This part takes the pull of two lifting chains into the top of a sliding mast. A detector hangs from it above a patient.

- Datum: middle of the mast's top plate, on its upper face. The plate reaches 57 mm toward the fixed column up to 98 mm to each side, and 45 mm from 110 to 178 mm, above the mast's two tubes. Between these it has a neck 64 mm wide.
- Chains: 36 mm wide, 14.6 mm deep, centred 74.8 mm toward the column and 75 mm to each side. They come from above.
- Each chain ends below the part in a 20 × 66 mm steel block, which bears upward on it. Two M8 screws, 52 mm apart across the chain, keep the block there.
- Load: 4.9 kN a chain; 9.8 kN on one if the other breaks.
- The column's face is 87 mm from the datum. A 12 mm inductive switch, 140 mm to one side, stands 1 mm out of it and must sense this part from under 4 mm.
- Quantity: 120 a year.

With a patient below, the load case is one chain carrying all 9.8 kN. The anchor is a flat 15 mm plate of S355, laser-cut, drilled and welded on the mast's top plate.

Each chain drops into a notch 37 mm wide and 18 mm deep, open toward the column, so a finished chain can be laid in from the side. The end block bears on the 29 mm of steel left beside the notch; its screws in 9 mm holes carry none of the detector's weight.

At the notch's floor the lever is 8.3 mm: 9.8 kN × 8.3 mm = 81 N·m on 29 × 15 mm, or 75 MPa. Between the mast's tubes, 220 mm apart, the plate bends as a beam: 9.8 kN × 35 mm × 185 / 220 = 288 N·m on 81.5 × 15 mm, or 94 MPa. The pull also twists it with 9.8 kN × 49 mm = 480 N·m, or 89 MPa of shear. Together that is 181 MPa, about half the yield of S355.

The pull lifts the plate off the mast, so only the weld holds it. It must lie above the tubes, from 110 to 168 mm on each side, as a fillet under the plate along the top plate's front edge. Nearer the middle, 9.8 kN × 74.8 mm = 733 N·m would have to pass the top plate's necks; one alone would see about 180 MPa of shear, and its mild steel yields at about 136.

The plate levers on its back edge, 15 mm behind the datum, and loads the weld with 9.8 kN × 89.8 / 60 = 14.7 kN. Even if one side carries it all, a 5 mm throat over 58 mm takes 51 MPa, against about 200 allowed. The mast's covers end 108 mm to the side, so the fillet clears them.

The edge stops 2.5 mm from the column, 1.5 mm from the switch. The plate runs 168 mm to each side, well past the switch at 140 mm.

The part in build123d (millimetres):

```python
"""Lift anchor."""

import math
from build123d import *

BLOCK = (98, 60, 45)
LIFT_BED = 2
WEB_X = (1435, 1450)
LIFT_X = 1424
CHAIN_R = 38.2
CHAIN_W = 36
CHAIN_H = 14.6
LIFT_CHAIN_Y = 75
MAST = (80, 60, 8)
MAST_REACH = MAST[0] / 2 + LIFT_BED + BLOCK[2]  # from the mast's middle to the column's face
MAST_X = WEB_X[1] + MAST_REACH
LIFT_CHAIN_X = LIFT_X + CHAIN_R - MAST_X
LIFT_ANCHOR, LIFT_ANCHOR_T = (2.5 - MAST_REACH, 15, 168), 15
CHAIN_END_BOLT = 26
ADD, CUT = Mode.ADD, Mode.SUBTRACT
WAYS = {"+X": (1, 0, 0), "-X": (-1, 0, 0), "+Y": (0, 1, 0), "-Y": (0, -1, 0), "+Z": (0, 0, 1), "-Z": (0, 0, -1)}
TURNS = {"+X": Rot(0, 90, 0), "-X": Rot(0, -90, 0), "+Y": Rot(-90, 0, 0), "-Y": Rot(90, 0, 0), "+Z": Rot(0, 0, 0), "-Z": Rot(180, 0, 0)}
PLANES = {"X": Plane.YZ, "Y": Plane.XZ, "Z": Plane.XY}
CLEAR = {3: 3.4, 4: 4.5, 5: 5.5, 6: 6.6, 8: 9, 10: 11, 12: 13.5, 16: 18}


def both(half, middle=0):
    return middle - half, middle + half


def spot(axis, point, level):
    return {"X": (level, *point), "Y": (point[0], level, point[1]), "Z": (*point, level)}[axis]


def on(way, level, points):
    """Places whose z points that way."""
    return [Pos(spot(way[1], point, level)) * TURNS[way] for point in points]


def rounds(axis, points, d, span, mode=ADD):
    with Locations(*on("+" + axis, sum(span) / 2, points)):
        Cylinder(d / 2, abs(span[1] - span[0]), mode=mode)


def holes(axis, points, d, span):
    rounds(axis, points, d, span, CUT)


def slab(axis, span, face, mode=ADD):
    extrude(Pos(spot(axis, (0, 0), min(span))) * (PLANES[axis] * face), abs(span[1] - span[0]), dir=WAYS["+" + axis], mode=mode)


def shifted(rows, shift, closed):
    """The rows moved to their left, each radius with them."""
    points, out = [Vector(u, v) for u, v, _ in rows], []
    for k, here in enumerate(points):
        before = (here - points[k - 1]).normalized() if closed or k else None
        after = (points[(k + 1) % len(rows)] - here).normalized() if closed or k < len(rows) - 1 else before
        before = after if before is None else before
        left = Vector(-before.Y - after.Y, before.X + after.X) / (1 + before.dot(after))
        r = rows[k][2] and max(rows[k][2] - math.copysign(1, before.cross(after).Z) * shift, 0)
        out.append((here + left * shift, before, after, r))
    return out


def path(rows, shift=0, closed=False):
    """Straights and tangent arcs along the rows."""
    corners, edges = [], []
    for here, before, after, r in shifted(rows, shift, closed):
        half = math.acos(max(min(before.dot(after), 1), -1)) / 2
        a, b = here - before * r * math.tan(half), here + after * r * math.tan(half)
        corners.append((a, b))
        if r and half > 1e-6:
            edges.append(Edge.make_three_point_arc(a, here + (after - before).normalized() * r * (1 / math.cos(half) - 1), b))
    edges += [Edge.make_line(p[1], q[0]) for p, q in zip(corners, corners[1:] + corners[:closed]) if (p[1] - q[0]).length > 1e-6]
    return edges, corners[0][0], corners[-1][1]


def outline(rows, inset=0):
    """A face inside rows that run anticlockwise."""
    face = Face(Wire(path(rows, inset, True)[0]))
    return face if face.normal_at().Z > 0 else -face


def oblong(w, h, r=0, middle=(0, 0)):
    return outline([(middle[0] + u * w / 2, middle[1] + v * h / 2, r) for u, v in ((-1, -1), (1, -1), (1, 1), (-1, 1))])


def chain_seats(x, ys, span, side):
    """A notch for each chain, open to that side of x, between the holes for its end fittings' screws."""
    for y in ys:
        slab("Z", span, oblong(80, CHAIN_W + 1, 0, (x + side * (40 - CHAIN_H / 2 - 1), y)), CUT)
        holes("Z", [(x, v) for v in both(CHAIN_END_BOLT, y)], CLEAR[8], span)


span, (x0, x1, half) = (0, LIFT_ANCHOR_T), LIFT_ANCHOR
with BuildPart() as p:
    slab("Z", span, oblong(x1 - x0, 2 * half, 5, ((x0 + x1) / 2, 0)))
    chain_seats(LIFT_CHAIN_X, both(LIFT_CHAIN_Y), span, -1)

result = p.part
```
